- Leads the current from a resistance grid at 350 °C to a copper lead that must stay cool.
- Datum: the axis of the rod on which the grid is clamped.
- Lies flat between the grid, eye 17 mm, and a ceramic ring, 30 mm outside and 17 mm bore, under 4.6 to 5.5 kN, and is TIG-welded to the grid on both sides of the eye. The other rod has a 3 mm washer in the same layer.
- Passes through a window in an earthed heat shield 26 to 27 mm from the datum. The window is 34 mm across the lug's width and 19 mm across its thickness, centred on it; 5.5 mm of air needed.
- The lead has an M6 ring terminal. The housing ends 117 mm from the datum.
- 14.4 A rms, bursts of 37 A.
- 2,000 a year.

This part should carry current well enough and heat badly, so I choose stainless steel. With a tail of 18 × 3 mm and 89 mm from rod to bolt, conduction from 350 to 100 °C is 16 × 54×10⁻⁶ × 250/0.089 = 2.4 W, which the tail's own surface can shed. The electrical loss is only about a quarter of a watt at 14.4 A.

The thickness follows the 3 mm washer on the other rod, so the clamped stacks stay equal. At 18 mm wide the tail has 8 mm of air on all sides in the window. 89 mm puts the bolt 62 mm behind the shield and still leaves 28 mm to the end of the housing.

The head is a 28 mm disc with a 17 mm eye, and 3 mm fillets lead into the tail. The bolt hole is 6.6 mm. The lug is flat, so it needs only the laser; tumbling then takes off the burrs that would spoil the clamped faces.

CAD program (build123d, mm):

```python
"""Terminal lug."""

from build123d import *

M6_HOLE = 6.6
EYE_D = 17
LUG_T, LUG_D, LUG_W, LUG_REACH = 3, 28, 18, 89  # the tail cools to about 100 C at its bolt, behind the heat shield

with BuildPart() as lug:
    with BuildSketch():
        with Locations((-LUG_REACH / 2, 0)):
            SlotCenterToCenter(LUG_REACH, LUG_W)
        Circle(LUG_D / 2)
        fillet(vertices().filter_by_position(Axis.X, -LUG_D / 2, 0), LUG_T)
        Circle(EYE_D / 2, mode=Mode.SUBTRACT)
        with Locations((-LUG_REACH, 0)):
            Circle(M6_HOLE / 2, mode=Mode.SUBTRACT)
    extrude(amount=LUG_T)

result = lug.part
```
